A robot's thin chest cover is open at the top and stands round a mast that it does not touch. This part ties the two together there.

Datum: the cover's top edge at the body's middle.

- Chest cover: inside 255.6 × 167.6 mm. Four seats 8 mm down, with M3 threads at 116 mm to each side, 30 mm ahead and behind.
- Mast: 20 mm square, its centre 40 mm ahead, with M5 threads in its left and right faces 17 mm up, in nuts that slide up and down its slots. Console arms occupy those faces from 31 mm up.
- Two shoulder covers of the same inside size start 1 mm up and need locating from inside.
- The rear one takes an M3 screw from behind, 13 mm up, on a seat 80 mm behind.
- Bundles of leads pass through.
- Level push: 20 N. The robot tips before it gets higher.
- Number: two a year.

The push is small but can come from any side, so the part is a ring with spokes to the mast. The ring is a flange 3 mm thick and 8 mm wide with a 2 mm upstand. It stiffens the cover's open edge, and its upstand rises 6 mm past that edge to locate the shoulder covers. It is 0.6 mm smaller than the cover all round and tapers at the end, so it drops in easily.

Two spokes run sideways and one backward, each 3 mm thick with an 8 mm rib on top; the leads pass between them. They meet in a collar with a 20.5 mm bore and 5 mm walls, 35 mm tall, which ends 4 mm below the console arms. M5 screws go in from both sides.

A post at the back holds the insert for the cover's screw. It is sintered flat in PA12 and left bare, as nobody sees it.

CAD program (build123d, mm):

```python
"""Chest rib. The cover's top edge at the body's middle is (0, 0, 625); the front is toward -y."""

import math
from build123d import *

BODY_Y = 130
COLUMN_Y = 90
COLUMN_OFFSET = COLUMN_Y - BODY_Y
WALL, SHELL_PLAY, FULLNESS = 2.2, 0.5, 3.1
LEAD_IN, LEAD_IN_L = 0.8, 2.5  # of the spigot
CHEST_Z = 262
SHOULDER_Z = 625
CHEST_ROWS = [(CHEST_Z, 95, 66), (322, 98, 68), (383, 105, 72), (443, 114, 77), (504, 123, 82), (564, 128, 85), (SHOULDER_Z, 130, 86)]
RIB_POSTS = [(x, y) for x in (-116, 116) for y in (-30, 30)]
LUG_W, SPIGOT_H, RIB_T, RIB_Z = 12, 6, 3, 617
COLLAR_W = 30.5
COLLAR_BORE = 20.5
COLLAR_FUNNEL = 2
RIB_SCREW_Z = 642
NAPE_Z = 638
NAPE_SEAT = 80
CLEAR = {2.2: 2.4, 2.5: 2.8, 3: 3.4, 3.5: 4, 4: 4.5, 5: 5.5}  # clearance holes by screw
CUT = Mode.SUBTRACT
BACK = Plane((0, 0, 0), x_dir=(-1, 0, 0), z_dir=(0, 1, 0))


def block(x, y, z, mode=Mode.ADD):
    """A box between three pairs of coordinates."""
    with Locations((sum(x) / 2, sum(y) / 2, sum(z) / 2)):
        Box(*(abs(b - a) for a, b in (x, y, z)), mode=mode)


def rounds(points, d, z, mode=Mode.ADD, on=Plane.XY):
    """Bosses or holes of diameter d at points of a plane, between two heights."""
    with Locations(*[on.location * Pos(x, y, sum(z) / 2) for x, y in points]):
        Cylinder(d / 2, abs(z[1] - z[0]), mode=mode)


def span(width, middle=0):
    return middle - width / 2, middle + width / 2


def section(z, a, b):
    """The body's outline at height z, between an ellipse and a rectangle."""
    turns = [2 * math.pi * k / 32 for k in range(32)]
    fulls = [(abs(math.sin(t)) ** FULLNESS + abs(math.cos(t)) ** FULLNESS) ** (-1 / FULLNESS) for t in turns]
    points = [Vector(-a * f * math.sin(t), b * f * math.cos(t), z) for t, f in zip(turns, fulls)]
    return Wire([Edge.make_spline(points, periodic=True, parameters=list(range(33)))])


def slab(row, inset, z):
    """An upright plug of a row's outline, between two heights."""
    return Solid.extrude(Face(section(z[0], row[1] - inset, row[2] - inset)), (0, 0, z[1] - z[0]))


def spigot(row, inset, z):
    """Such a plug with a lead-in at both ends."""
    levels = [(z[0], LEAD_IN), (z[0] + LEAD_IN_L, 0), (z[1] - LEAD_IN_L, 0), (z[1], LEAD_IN)]
    return Solid.make_loft([section(height, row[1] - inset - less, row[2] - inset - less) for height, less in levels], ruled=True)


def lugs(points, z, width=LUG_W):
    """Blocks that reach from screw places out to the side walls."""
    for x, y in points:
        block((x - math.copysign(LUG_W / 2, x), math.copysign(140, x)), span(width, y), z)


def collar(z):
    """A square sleeve on the column between two heights, with a funnel at its lower end"""
    block(span(COLLAR_W), span(COLLAR_W, COLUMN_OFFSET), z)
    block(span(COLLAR_BORE), span(COLLAR_BORE, COLUMN_OFFSET), z, CUT)
    mouths = ((z[0], COLLAR_BORE + 2 * COLLAR_FUNNEL), (z[0] + 2 * COLLAR_FUNNEL, COLLAR_BORE))
    add(Solid.make_loft([Wire.make_rect(side, side, Plane((0, COLUMN_OFFSET, height))) for height, side in mouths]), mode=CUT)


row, inset, top = CHEST_ROWS[-1], WALL + SHELL_PLAY + 0.1, RIB_Z + RIB_T
with BuildPart() as spokes:
    block((-140, 140), span(16, COLUMN_OFFSET), (RIB_Z, top))
    block((-140, 140), span(3, COLUMN_OFFSET), (top, top + 8))
    block(span(12), (COLUMN_OFFSET, 140), (RIB_Z, top))
    block(span(3), (COLUMN_OFFSET, 140), (top, top + 8))
    lugs(RIB_POSTS, (RIB_Z, top))
    add(slab(row, inset + 1, (RIB_Z - 1, SHOULDER_Z + 10)), mode=Mode.INTERSECT)
with BuildPart() as rib:
    add(spigot(row, inset, (RIB_Z, SHOULDER_Z + SPIGOT_H)))
    add(slab(row, inset + 2, (top, SHOULDER_Z + 10)), mode=CUT)
    add(slab(row, inset + 8, (RIB_Z - 1, top + 1)), mode=CUT)
    add(spokes.part)
    collar((RIB_Z, RIB_SCREW_Z + 10))
    rounds([(COLUMN_OFFSET, RIB_SCREW_Z)], CLEAR[5], span(COLLAR_W + 2), CUT, Plane.YZ)
    block(span(LUG_W), (NAPE_SEAT - 10, NAPE_SEAT), (RIB_Z, NAPE_Z + 6))
    rounds([(0, NAPE_Z)], 4, (NAPE_SEAT - 7.5, NAPE_SEAT), CUT, BACK)
    rounds(RIB_POSTS, CLEAR[3], (RIB_Z, top), CUT)

result = rib.part
```
